Circuit boards slide in and out of an underwater hull together with its end ring. Both ends use the same support, 40 a year in all.

Datum: the ring's inner face on the hull's axis; x runs into the hull.
- Hull: 102 mm bore. A tunnel blocks it from x = 114.
- Ring: 82 mm bore, two M3 threads 37.4 mm below the axis, 26.2 mm to each side.
- Camera mount: stands inside the ring's bore, against this part, with screw holes 29.5 mm below the axis, 10 mm to each side.
- Board: 92 x 84 mm, underside 8 mm below the axis, centre at x = 59, four holes on 84 x 76 mm.
- One board loses up to 10 W in a row of chips at x = 84. A soft pad, squeezed to 6 mm, can pass it on; the ring is cooled by water.
- Rear end: the converter's solder pins, some at 120 V, reach up to 18.7 mm below the axis, and its screws up to 19.5 mm.

Heat decides the material. The 10 W must travel about 98 mm to the cooled ring (80 along the flat, 5 round the bend and on average 13 down the flange), so I use aluminium sheet, 90 mm wide and 2 mm thick: 0.098 / (138 x 0.00018) = 3.9 K/W, or 39 K. Stainless steel would conduct roughly a tenth as well.

One bend makes the part. The flat lies with its top 14 mm below the axis, which leaves the 6 mm under the board that the pad needs. Its underside is 2.7 mm above the converter's pins, enough air for their 120 V. It ends at x = 107, 7 mm short of the tunnel.

The flange turns down against the ring. It is cut to a 49.7 mm radius, so it clears the hull's bore and still overlaps the ring's face, where the heat crosses. Four 3.4 mm holes in it take the ring's screws and the camera mount's.

The board's four holes are 4.2 mm, for clinched stand-offs that end flush underneath.

The part in CadQuery (millimetres):

```python
"""Tray. The origin is on the hull's axis at the hull's end, 17 outside the ring's inner face; x points out of the hull, z up."""

from math import cos, radians, sin
import cadquery as cq


def polar(radius, angle):
    return radius * cos(radians(angle)), radius * sin(radians(angle))


CLEAR = {2: 2.4, 3: 3.4, 4: 4.5, 5: 5.5, 6: 6.6}  # ISO 273
CLINCH_HOLE = {3: 4.2, 4: 5.4}
SIDES = (-1, 1)
RING_DEPTH = 17
TRAY_SCREWS = [polar(45.7, a) for a in (145, 215)]
TRAY_TOP, TRAY_SHEET, TRAY_HALF, TRAY_END, TRAY_RIM = -14, 2, 45, -124, 49.7
BOARD_X = -76
BOARD_SCREWS = [(a * 42, b * 38) for a in SIDES for b in SIDES]
MOUNT_SCREW_Y, MOUNT_SCREW_Z = 10, -29.5

t = TRAY_SHEET
reach, start = -RING_DEPTH - 2 * t, TRAY_TOP - 2 * t
low = -TRAY_RIM - 1  # the rim is trimmed round below

# Deck, bend and flange in one side profile
tray = (
    cq.Workplane("XZ")
    .moveTo(TRAY_END, TRAY_TOP)
    .lineTo(reach, TRAY_TOP)
    .tangentArcPoint((-RING_DEPTH, start), relative=False)
    .lineTo(-RING_DEPTH, low)
    .lineTo(-RING_DEPTH - t, low)
    .lineTo(-RING_DEPTH - t, start)
    .tangentArcPoint((reach, TRAY_TOP - t), relative=False)
    .lineTo(TRAY_END, TRAY_TOP - t)
    .close()
    .extrude(TRAY_HALF, both=True)
    .edges("|Z and <X")
    .fillet(3)
)

# Round rim of the flange
tray = tray.intersect(
    cq.Workplane("YZ", origin=(TRAY_END - 1, 0, 0)).circle(TRAY_RIM).extrude(1 - TRAY_END)
)

# Board screws in the deck, ring and mount screws in the flange
result = (
    tray.faces(">Z")
    .workplane(origin=(BOARD_X, 0, 0))
    .pushPoints(BOARD_SCREWS)
    .hole(CLINCH_HOLE[3])
    .faces(">X")
    .workplane(origin=(0, 0, 0))
    .pushPoints([(y, z) for z, y in TRAY_SCREWS] + [(s * MOUNT_SCREW_Y, MOUNT_SCREW_Z) for s in SIDES])
    .hole(CLEAR[3])
)
```
